- Guards the driven end of a feed conveyor from below and behind, where hands could reach the roller, yet lets crumbs out.
- Datum: the roller's axis. The belt round it has an outer radius of 58 mm.
- Two steel side plates, 566 mm apart inside, run from 100 mm below the axis to 105 above, and end 140 mm behind it.
- A cross bearer lies under the belt. Its near face is 166 mm ahead of the axis.
- A removable lid closes the top, with its underside 108 mm above the axis, and ends 120 mm behind it.
- Damp, sour feed collects here and is hosed out.
- It stays in place when the lid comes off. 30 a year.

The lid already closes the top and the side plates the ends, so only the floor and the back are missing. One 3 mm S235 sheet with a single 90° fold gives both. At 566 mm long it fits between the side plates, is welded to them and stiffens the frame's end.

The floor lies level with the plates' lower edges. That leaves 39 mm under the belt, so crumbs can pile up a little before they rub. The back stands 120 mm behind the axis, level with the end of the lid and 59 mm clear of the belt. It stops 3 mm under the lid.

The floor starts 156 mm ahead of the axis, 10 mm short of the bearer. Crumbs and water leave through this slot. A fingertip may enter it, but the place where belt and roller meet is more than 150 mm away.

A 3 mm inside bend radius leaves no tight crease for feed to rot in.

The part in FreeCAD (millimetres):

```python
"""Roller trough."""

import math
import FreeCAD as App
import Part
from FreeCAD import Vector

BELT_GAP = 566
BELT_SIDE_Z = (470, 675)
SHIELD_T = 3
TROUGH_Y = (324, 600)


def make_roller_trough():
    """Runs under and behind the driver, between the sides; crumbs drop through the gap to the bearer.

    x runs to the back, y up and z from one side plate to the other; the roller's axis stands at x = 480, y = 570.
    """
    (start, end), (low, high) = TROUGH_Y, BELT_SIDE_Z
    inner = 3
    outer = inner + SHIELD_T
    # both faces of the bend share one centre
    cx, cy = end - outer, low + outer
    diag = math.sqrt(0.5)

    points = [
        Vector(start, low, 0),
        Vector(cx, low, 0),
        Vector(end, cy, 0),
        Vector(end, high, 0),
        Vector(end - SHIELD_T, high, 0),
        Vector(end - SHIELD_T, cy, 0),
        Vector(cx, low + SHIELD_T, 0),
        Vector(start, low + SHIELD_T, 0),
    ]
    outer_mid = Vector(cx + outer * diag, cy - outer * diag, 0)
    inner_mid = Vector(cx + inner * diag, cy - inner * diag, 0)
    section = Part.Wire([
        Part.LineSegment(points[0], points[1]).toShape(),
        Part.Arc(points[1], outer_mid, points[2]).toShape(),
        Part.LineSegment(points[2], points[3]).toShape(),
        Part.LineSegment(points[3], points[4]).toShape(),
        Part.LineSegment(points[4], points[5]).toShape(),
        Part.Arc(points[5], inner_mid, points[6]).toShape(),
        Part.LineSegment(points[6], points[7]).toShape(),
        Part.LineSegment(points[7], points[0]).toShape(),
    ])
    return Part.Face(section).extrude(Vector(0, 0, BELT_GAP))


result = make_roller_trough()
Part.show(result)
```
